In the box under a spring horse's seat, two of these boards tie the separate head and tail panels together; each belongs to one panel and is replaced with it. Measure from the middle of the box at the seat's underside.

Two steel brackets, 60 mm long and centred 65 mm in front of and behind the middle, have walls 71 mm apart. Each is open at one upper corner, so its walls spring apart to let the boards in, and the bolt through it draws them tight. That space holds a 21 mm panel with one board on each side; the panels' tongues end 35 mm from the middle. The brackets' upper bends reach 13 mm down. U-bolt tips stand up inside them to 105 mm below the seat, and a ring spanner must get to their nuts with the boards in place. Four M8 bolts cross at ±65 and ±117 mm, 50 mm down. The box's side rails are 268 mm long.

A child standing on the foot bar bends the joint with 126 Nm. It is damp in there; 400 boards a year.

The brackets leave (71 - 21) / 2 = 25 mm for each board, which is a stock thickness of plywood, so it is used as sold; the brackets' walls spring to suit its tolerance and the paint.

The length matches the rails, 268 mm. Each board therefore passes through both brackets and takes all four bolts, and its panel hangs on all of them although its own tongue reaches only two.

The height is a compromise. The top edge lies 15 mm below the seat, clear of the brackets' bends. The lower edge lies at 85 mm, 20 mm above the U-bolt tips, which lets the spanner in. On the remaining 70 mm, 126 Nm at a bolt hole gives about 6 MPa.

The four holes are 8.5 mm and lie at mid-height, so the board fits either way round. It is routed and painted. Only the part of one face that its panel's tongue covers, within the last 134 - 35 = 99 mm at one end, is left bare for the glue; the rest of that face needs its paint against the damp.

CAD program (OpenSCAD, mm):

```openscad
// Splice board, drawn lying flat: y is up in the box, and z = 0 is the face against the panels, 10.5 mm from the box's middle.

$fn = 96;

BOX_H = 100; // rails and end caps
RAIL_L = 268;
SPLICE_T = 25; // a ring spanner passes under the boards to the U-bolts' nuts
SPLICE_H = 70;
BOLT_X = 65; // blocks, seat bolts and inner cross bolts, either side of the spring's axis
OUTER_BOLT_X = 117;
BOLT_Z = -BOX_H / 2;
M8_HOLE = 8.5;
INNER_HOLES = [[-BOLT_X, BOLT_Z], [BOLT_X, BOLT_Z]];
OUTER_HOLES = [[-OUTER_BOLT_X, BOLT_Z], [OUTER_BOLT_X, BOLT_Z]];
eps = 0.1;

// The head has one glued on its near face and the tail one on its far face: all four cross bolts carry each panel, and each draws out alone
module board() {
    difference() {
        translate([-RAIL_L / 2, BOLT_Z - SPLICE_H / 2, 0])
            cube([RAIL_L, SPLICE_H, SPLICE_T]);
        for (p = concat(INNER_HOLES, OUTER_HOLES))
            translate([p[0], p[1], -eps])
                cylinder(d = M8_HOLE, h = SPLICE_T + 2 * eps);
    }
}

board();
```
